This slide carries a work platform past a closed sheet cover that keeps dirt off the guides, and 600 are needed a year. With x along the travel, y across and z up from the rail seat, it sits on two guide blocks at y ±34 (58.8 long, 32 wide, tops at z 16, M3 on 25 by 25) and carries the platform at z 29 (M5 at x ±16, y ±69; 5 mm dowels at x 0), whose 10 kg load may stand at y 88. The cover's underside is at z 24, its sides fill y 59 to 61 down to z 16, and deck and bed lie at z 3. A belt clamp comes up through it at x ±12, y 3.5 to 14.8 (its screw heads to y 16.5), with M3 at x ±8, y −1.5; rubber buffers meet its ends at y −20, z 17 and give 4 mm, when a fork 25 mm wide, up to z 22, reaches x −19 and pulley flanges, up to z 17, reach x −13.5 and 20.5. Sensor flags need M3 at y ±69, z 12.5 and 19.5 in the end at x 30.

The load has to get from inside the cover to a platform above it, so the section dips under both cover sides. A 6.5 mm plate lies on the guide blocks, drops to z 7 inside each cover side, passes below it with 2 mm to spare, and rises as a 10 mm cheek to z 29. It stays 4 mm above the deck.

It is milled from a 6061 block, 60 mm long, which covers the guide blocks. M3 heads are sunk 3.5 mm so that they clear the cover. The cheeks take M5 threads and pressed dowels for the platform. Only the end at x 30 is tapped, for the flags; the end at x −30 carries nothing, so holes there would be wasted work.

A window passes the belt clamp. A notch to x −18.5 clears the fork, and 1.5 mm reliefs underneath clear the pulley flanges when a buffer gives.

The weakest section lies beside the window. With 100 N at y 88 it sees about 3,250 N mm on 88 mm³, or 37 MPa.

The part in CadQuery (millimetres):

```python
"""Y saddle."""

import math
import cadquery as cq

PITCH = {3: 0.5, 4: 0.7, 5: 0.8, 6: 1, 8: 1.25}  # ISO 261
CLEARANCE = {3: 3.4, 4: 4.5, 5: 5.5, 6: 6.6, 8: 9}  # ISO 273
COUNTERBORE = {3: 6.5, 4: 8, 5: 10, 6: 11}
DRILL_POINT = 118
DOWEL_TIGHT = 4.98


def grid(xs, ys):
    return [(x, y) for x in xs for y in ys]


def about(width, middle=0):
    return middle - width / 2, middle + width / 2


GAUGE = 68
RAILS = {15: dict(high=10, waist=12.6, pitch=40, top=16, gap=4, wide=32, across=25),
         12: dict(high=8, waist=10, pitch=25, top=13, gap=3, wide=27, across=20)}  # miniature profile rails
Y_BLOCK = (15, 58.8, 43.4, 25)
BLOCK_TOP = RAILS[15]["top"]
BELT_PITCH = 3
TEETH = 20
BELT_BACK = 0.8
PULLEY_R = BELT_PITCH * TEETH / (2 * math.pi)
FORK_W = 25
CLAMP_L = 24
BACKING_Y = (round(PULLEY_R + BELT_BACK, 1), 14.8)
TONGUE_Y = 3.5
JAW_SCREWS = grid(about(16), [-1.5])
BED_W = 100
COVER_W = 122
COVER_TOP = 26
COVER_LIP = 10
SADDLE_L, SADDLE_W, CHEEK_T, SADDLE_LOW, SADDLE_T, CHEEK_TOP = 60, 148, 10, 7, 6.5, 29
CHEEK_Y = (SADDLE_W - CHEEK_T) / 2
PLATFORM_SCREWS = grid(about(32), about(2 * CHEEK_Y))
PLATFORM_DOWELS = grid([0], about(2 * CHEEK_Y))
FLAG_Z = 16
FLAG_PITCH = 7


def around(centres, offsets):
    return [(x + u, y + v) for x, y in centres for u, v in offsets]


def pocket(x, y, z, radius):
    """A block over spans of x, y and z, with rounded upright edges."""
    return (
        cq.Workplane("XY", origin=(x[0], y[0], z[0]))
        .box(x[1] - x[0], y[1] - y[0], z[1] - z[0], centered=False)
        .edges("|Z")
        .fillet(radius)
    )


def drilled(plane, points, d, depth, tap=None):
    """Blind holes with a drill point, sunk from a workplane. tap: (size, depth)."""
    section = [(0, 0)]
    if tap:
        section += [(tap[0] / 2, 0), (tap[0] / 2, -tap[1]), (d / 2, -tap[1])]
    else:
        section += [(d / 2, 0)]
    point = d / 2 / math.tan(math.radians(DRILL_POINT / 2))
    section += [(d / 2, -depth), (0, -depth - point)]
    tool = cq.Workplane("XZ").polyline(section).close().revolve(360, (0, 0, 0), (0, 1, 0)).val()
    return plane.pushPoints(points).eachpoint(lambda loc: tool.moved(loc), True)


def tapped(plane, points, size, depth, runout=3):
    pitch = PITCH[size]
    return drilled(plane, points, round(size - pitch + 0.01, 1), depth + runout * pitch, tap=(size, depth))


Y_BLOCK_SCREWS = around(grid([0], about(GAUGE)), grid(about(Y_BLOCK[3]), about(RAILS[Y_BLOCK[0]]["across"])))

top, edge, cheek, web = BLOCK_TOP + SADDLE_T, SADDLE_W / 2, SADDLE_W / 2 - CHEEK_T, (BED_W / 2 + 1, COVER_W / 2 - 4)
gutter = COVER_TOP - COVER_LIP - 2

half = [(web[0], BLOCK_TOP), (web[0], SADDLE_LOW), (edge, SADDLE_LOW), (edge, CHEEK_TOP),
        (cheek, CHEEK_TOP), (cheek, gutter), (web[1], gutter), (web[1], top)]
saddle = (
    cq.Workplane("YZ")
    .polyline(half + [(-y, z) for y, z in reversed(half)])
    .close()
    .extrude(SADDLE_L / 2, both=True)
)

# room for the pulleys' flanges and the fork while the buffers give
for span in ((-SADDLE_L, -13), (19, SADDLE_L)):
    saddle = saddle.cut(pocket(span, about(FORK_W + 2), (BLOCK_TOP, BLOCK_TOP + 1.5), 11))
saddle = saddle.cut(pocket((-SADDLE_L, -18.5), about(FORK_W + 2), (BLOCK_TOP, top), 6.5))

# clamp window
saddle = saddle.cut(pocket(about(CLAMP_L + 3), (TONGUE_Y - 0.5, BACKING_Y[1] + 2.2), (BLOCK_TOP, top), 2.2))

saddle = (
    saddle.copyWorkplane(cq.Workplane("XY", origin=(0, 0, top)))
    .pushPoints(Y_BLOCK_SCREWS + JAW_SCREWS)
    .cboreHole(CLEARANCE[3], COUNTERBORE[3], 3.5)
)

cheek_top = cq.Workplane("XY", origin=(0, 0, CHEEK_TOP))
flag_end = cq.Workplane("YZ", origin=(SADDLE_L / 2, 0, 0))
saddle = (
    saddle.cut(tapped(cheek_top, PLATFORM_SCREWS, 5, 11))
    .cut(drilled(cheek_top, PLATFORM_DOWELS, DOWEL_TIGHT, 11))
    .cut(tapped(flag_end, grid(about(2 * CHEEK_Y), about(FLAG_PITCH, FLAG_Z)), 3, 6))
)

result = saddle
```
